We need the thermal insulation over a small cold block, which runs at -16 °C in rooms of up to 35 °C. It goes on once everything below is clamped and the leads are in place, and its casing follows.

Heights are from the heat sink's top, positions from the block's vertical axis:
- Casing outside it: 72.6 x 52.6 mm inside, corners 6.3 mm, 30 mm high.
- Block, clamp screws and cut-out: within x = ±27 and y = -15 to 19, up to 17.6 mm.
- Soft foam round the block's foot: 56.4 x 38.4 mm, corners 6 mm, 9.5 mm high.
- On the axis: a 13 mm tower, then from 27 mm up a collar 20 mm across.
- Leads to the rear: at x = -10 up to 5.9 mm high, at x = 0 up to 11 mm, at x = 10 up to 15.1 mm. Resin is later run in round them.

No load acts on it. Plan for 250 a year.

The hood has to fill whatever room the casing leaves round the cold parts. Rigid closed-cell foam board does that, keeps its shape without support and doesn't soak up condensate. It is routed with the underside up, so 250 a year need no mould.

The outside, 72 x 52 x 30 mm, slips into the casing with 0.3 mm all round. The pocket is 57 x 39 mm and 19 mm deep, 1.4 mm above the clamp screws. That leaves walls of 7.5 and 6.5 mm and a roof of 11 mm. At 0.035 W/mK and 51 K, 0.035 x 51 x (3650/6.5 + 1900/11) / 1000 gives about 1.3 W of leakage. The pocket's 6 mm corners suit a router cutter.

The 20.4 mm bore clears the collar by 0.2 mm all round.

The leads are already in place, so their three slots are open at the bottom and the hood drops over them. Each slot is 5 mm wide, and its height follows its own leads: 7.5, 13 and 18.5 mm. Less foam is lost, and less resin is needed.

CAD program (CadQuery, mm):

```python
"""Insulation."""

import cadquery as cq


def both(half, middle=0):
    return (middle - half, middle + half)


LEADS = both(10)
LEAD_END = 33
FOAM, FOAM_H, FOAM_R, FOAM_POCKET, FOAM_POCKET_H, FOAM_BORE = (72, 52), 30, 6, (57, 39), 19, 20.4
LEAD_SLOT, LEAD_SLOTS = 5, [(LEADS[0], 7.5), (0, 13), (LEADS[1], 18.5)]  # x and height


def lead_slots():
    slots = cq.Workplane("XY")
    for x, height in LEAD_SLOTS:
        slots = slots.union(
            cq.Workplane("XY", origin=(x, 0, 0))
            .box(LEAD_SLOT, LEAD_END, height, centered=(True, False, False))
        )
    return slots


pocket = (
    cq.Workplane("XY")
    .box(*FOAM_POCKET, FOAM_POCKET_H, centered=(True, True, False))
    .edges("|Z").fillet(FOAM_R)
)

foam = (
    cq.Workplane("XY")
    .box(*FOAM, FOAM_H, centered=(True, True, False))
    .edges("|Z").fillet(FOAM_R)
    .cut(pocket)
    .faces(">Z").workplane(origin=(0, 0, 0)).hole(FOAM_BORE)
    .cut(lead_slots())
)

result = foam
```
